The temperature display of a laboratory refrigerator needs a housing that goes into a 71 × 29 mm cut-out from the front of a 1 mm coated steel panel, whose flat face is 39 mm high, with 115 V wiring close behind. With the cut-out's centre as datum, it carries a 66 × 24 × 1.6 mm circuit board by two holes at 18.5 mm left and right, a 38 × 22 × 1 mm window in the middle, and six keys of 3.5 mm diameter that stand 12 mm above the board, in columns 27 mm left and right with rows 7.5 mm apart. Keys are pressed with about 3 N and should stand 1 mm proud, the front is wiped with detergent or 70% ethanol, and 3,000 are wanted a year.

Bezel, board posts and fastening come out of one mould, in flame-retardant ABS because of the mains wiring.

The bezel is 78 × 36 × 2.5 mm and covers the cut-out's edge by 3.5 mm all round. A recess 1 mm deep takes the window flush, and its 30 × 16 mm opening leaves ledges of 4 and 3 mm to glue it to. The key holes are 4.5 mm, 0.5 mm clear of each key all round.

Two posts hold the board 8.5 mm behind the bezel, so the keys stand 12 - 8.5 - 2.5 = 1 mm proud. Their 1.7 mm holes take 2.2 mm tapping screws.

At each end, slits free an arm 10 mm wide, whose barb laps over the panel's rear face by 0.7 mm. The arm is rooted at the rear and 14.6 mm long, so the strain on fitting is about 1.5 × 1.5 × 0.7 / 14.6² = 0.7%. Two slides in the mould form arms and barbs. The walls taper by 0.6° for release.

The model, in build123d:

```python
"""Controller case."""

from build123d import *

KEY_X = 27
KEY_PITCH = 7.5
DISPLAY_DROP = 8.5
DISPLAY_SCREW_X = 18.5
LENS_SIZE, BEZEL_T, CASE_SIZE, CASE_DEPTH, BARB_W = (38, 22), 2.5, (70.6, 28.6), 20, 10
CASE_WALL, CASE_DRAFT, ARM_L, SLIT = 1.7, 0.6, 16, 1.4
BOTH = (-1, 1)
HANG = (Align.CENTER, Align.CENTER, Align.MAX)
KEYS = [(s * KEY_X, k * KEY_PITCH) for s in BOTH for k in (-1, 0, 1)]


def block(xs, ys, zs, mode=Mode.ADD):
    with Locations((sum(xs) / 2, sum(ys) / 2, sum(zs) / 2)):
        Box(abs(xs[1] - xs[0]), abs(ys[1] - ys[0]), abs(zs[1] - zs[0]), mode=mode)


def run(plane, sketch, span, mode=Mode.ADD):
    """Extrudes a section between two coordinates of the axis that is square to its plane."""
    axis = Vector([abs(c) for c in plane.z_dir])
    extrude(Pos(axis * min(span)) * plane.location * sketch, abs(span[1] - span[0]), dir=axis, mode=mode)


def prism(plane, points, span, mode=Mode.ADD):
    run(plane, Face(Wire.make_polygon(points)), span, mode)


def holes(places, d, depth=8):
    with Locations(*places):
        Hole(d / 2, depth)


def windows(places, w, h, slot=False):
    """Rectangles, or slots with round ends, through a sheet."""
    with BuildSketch() as shape:
        SlotOverall(max(w, h), min(w, h), rotation=90 * (h > w)) if slot else Rectangle(w, h)
    with Locations(*places):
        add(Pos(Z=-5) * Solid.extrude(shape.face(), (0, 0, 10)), mode=Mode.SUBTRACT)


def drafted(size, radius, z, height, draft, mode=Mode.ADD):
    """A rounded rectangle at z that narrows as it rises, or as it falls if the height is negative."""
    with BuildSketch(Plane.XY.offset(z)) as plan:
        RectangleRounded(*size[:2], radius)
    extrude(plan.sketch, height, taper=draft, mode=mode)


w, h = CASE_SIZE
with BuildPart() as part:
    drafted((78, 36), 1.5, 0, BEZEL_T, 0)
    drafted(CASE_SIZE, 2, 0, -CASE_DEPTH, CASE_DRAFT)
    drafted((w - 2 * CASE_WALL, h - 2 * CASE_WALL), 0.5, 0, -CASE_DEPTH, -CASE_DRAFT, Mode.SUBTRACT)
    for s in BOTH:  # slits free an arm at each end, whose barb snaps behind the fascia
        wall = (s * (w / 2 - 3), s * w)
        block(wall, (-BARB_W / 2, BARB_W / 2), (-SLIT, 0), Mode.SUBTRACT)
        for side in BOTH:
            block(wall, (side * BARB_W / 2, side * (BARB_W / 2 + SLIT)), (-ARM_L, 0), Mode.SUBTRACT)
        prism(Plane.XZ, [(s * (w / 2 - 0.5), -SLIT), (s * (w / 2 + 0.9), -SLIT), (s * (w / 2 - 0.5), -6)], (-BARB_W / 2, BARB_W / 2))
    with GridLocations(2 * DISPLAY_SCREW_X, 0, 2, 1):
        Cone(2.3, 2.45, DISPLAY_DROP, align=HANG)
        with Locations((0, 0, -DISPLAY_DROP)):
            Hole(0.85, 6)
    windows([Pos()], 30, 16)
    drafted([size + 0.2 for size in LENS_SIZE], 1.1, BEZEL_T - 1, 1, 0, Mode.SUBTRACT)
    holes(KEYS, 4.5, BEZEL_T)

result = part.part
```
